Under the flat deck of a flooded survey vehicle, two of these brackets, 420 mm apart, hold a pair of sonar arrays that look out to each side, 40° below the horizontal. Each array weighs 4.2 kg, is 70 mm wide and 40 mm thick, and has two 6.6 mm holes at each bracket, 44 mm apart across its width; the middle of its flat back must lie 172 mm from the centreline and 43 mm below the deck's underside. The skin's inside radius is 260.5 mm about an axis 101 mm above that underside, and the skin has a window for each array, whose face reaches into it. Loads double during a hoist, sea water is all round, the deck is bare aluminium on a frame that carries zinc anodes, and 24 brackets are needed a year.

Both arrays have to keep the same angle to the deck, so one piece carries both and its outline sets the angle. It is laser-cut from 15 mm 6061-T6 plate standing across the hull, which gives both sloping seats in one cut with no bending or welding.

Each seat is 70 mm long, as wide as the array, and faces 40° down. The plate is 388 mm wide and reaches 70 mm below the deck. Between the seats it is only 39 mm deep: a bracket carries 4.2 kg, or 82 N in a hoist, and needs no more.

All fixing is by M6 threads in the plate's edges, tapped in a jig. Fifteen millimetres leaves 4.5 mm of metal on each side of a thread. Two, 280 mm apart, take the screws through the deck, and two in each seat, 44 mm apart, take the array's. It stays bare, so that it touches the deck metal to metal and the frame's zinc anodes protect it from the sea.

The model, in CadQuery:

```python
"""Array bracket. The origin is on the hull's axis, 101 mm above the deck's underside, and midway through the plate; x runs along the hull and z up."""

import math

import cadquery as cq

PITCH = {6: 1}
RAIL_Z = 75
RAIL_H = 40
RAIL_TOP = RAIL_Z + RAIL_H / 2
PLATE = 15
DECK = 6
ARRAY, ARRAY_DIP, ARRAY_FACE_R = (560, 70, 40), 40, 264


def array_back(side):
    """The plane of an array's back, facing away from the hull's axis."""
    angle = math.radians(side * (90 + ARRAY_DIP))
    y, z = -math.sin(angle), math.cos(angle)
    r = ARRAY_FACE_R - ARRAY[2]
    return cq.Plane(origin=(0, r * y, r * z), xDir=(1, 0, 0), normal=(0, y, z))


ARRAYS = [array_back(side) for side in (-1, 1)]
ARRAY_SCREWS = [(0, 22), (0, -22)]
BRACKET_SCREWS = [(0, 140), (0, -140)]


def tapped(plane, places, size, depth):
    """Threads at their major diameter, with the tap drill's room and point under them."""
    r, floor = (size - PITCH[size]) / 2, depth + 2 * PITCH[size]
    outline = [(0, 1), (size / 2, 1), (size / 2, -depth), (r, -depth), (r, -floor), (0, -floor - 0.6 * r)]
    hole = cq.Workplane("XZ").polyline(outline).close().revolve(360, (0, 0, 0), (0, 1, 0)).val()
    return cq.Workplane(plane).pushPoints(places).eachpoint(lambda place: hole.moved(place), True)


back = [ARRAYS[0].toWorldCoords((0, y)) for y in (-ARRAY[1] / 2, ARRAY[1] / 2)]
half = [(back[0].y, -RAIL_TOP - DECK), (back[0].y, back[0].z), (back[1].y, back[1].z), (120, back[1].z), (90, -140)]

bracket = (
    cq.Workplane("YZ")
    .polyline(half + [(-y, z) for y, z in half[::-1]])
    .close()
    .extrude(PLATE / 2, both=True)
    .cut(tapped(cq.Plane(origin=(0, 0, -RAIL_TOP - DECK)), BRACKET_SCREWS, 6, 16))
)
for plane in ARRAYS:
    bracket = bracket.cut(tapped(plane, ARRAY_SCREWS, 6, 12))

result = bracket
```
